- Holds a vehicle's battery down on its base plate over 5 mm floor steps. Two pegs under the pack already hold it sideways.
- Datum: the battery's middle on the base plate; x forward, y left, mm.
- Battery: 170 long, 220 wide, 170 high, 16 kg, painted. A plug stands out of its right side from x = 34 forward.
- Base plate: M5 threads at x = ±10, y = ±120.
- Body cover: inside 191 above the base plate.
- Load: a net upward push of half the pack's weight, about 80 N.
- It must come off with a hex key from above whenever the pack is changed.
- 1,000 a year.

A hoop over the pack is all that is needed, so I bend a flat bar of S235, 40 × 2 mm, to a top hat. Flat bar comes at the right width, and only the four holes are drilled. Zinc plating protects it.

At ±20 mm from the middle it stays clear of the plug. Inside it is 222 mm wide, 1 mm of play on each side, so it drops over the pack without scraping the paint. Inside height is 172 mm. The 2 mm left above the pack is for a strip of foam, which is squeezed and takes up the scatter of both parts.

Taken as a simple beam, the top sees 80 × 222 / 8 = 2.2 N m, or 83 MPa, well below yield. The feet are 13 mm long, each with two 5.5 mm holes. The top stands at 174 mm, 17 mm under the cover.

The part in CadQuery (millimetres):

```python
"""Battery strap."""

import cadquery as cq

BATTERY = (170, 220, 170)
# top-hat bracket: length, inside, height to the underside of its top, foot, t
STRAP = (40, BATTERY[1] + 2, BATTERY[2] + 2, 13, 2)
CLEARANCE = {3: 3.4, 4: 4.5, 5: 5.5, 6: 6.6, 8: 9}


def channel(length, inside, height, t, foot):
    """Sheet bent with feet to a top hat; all inner radii are t."""
    y = inside / 2
    return (
        cq.Workplane("YZ")
        .moveTo(0, height + t)
        .lineTo(y - t, height + t)
        .tangentArcPoint((y + t, height - t), relative=False)
        .lineTo(y + t, 2 * t)
        .tangentArcPoint((y + 2 * t, t), relative=False)
        .lineTo(y + t + foot, t)
        .lineTo(y + t + foot, 0)
        .lineTo(y + 2 * t, 0)
        .tangentArcPoint((y, 2 * t), relative=False)
        .lineTo(y, height - t)
        .tangentArcPoint((y - t, height), relative=False)
        .lineTo(0, height)
        .close()
        .extrude(length / 2, both=True)
        .mirror("XZ", union=True)
    )


length, inside, height, foot, t = STRAP

holes = (
    cq.Workplane("XY")
    .rarray(20, inside + 2 * t + 2 * foot - 12, 2, 2)
    .circle(CLEARANCE[5] / 2)
    .extrude(t)
)

part = channel(length, inside, height, t, foot).cut(holes)

result = part
```
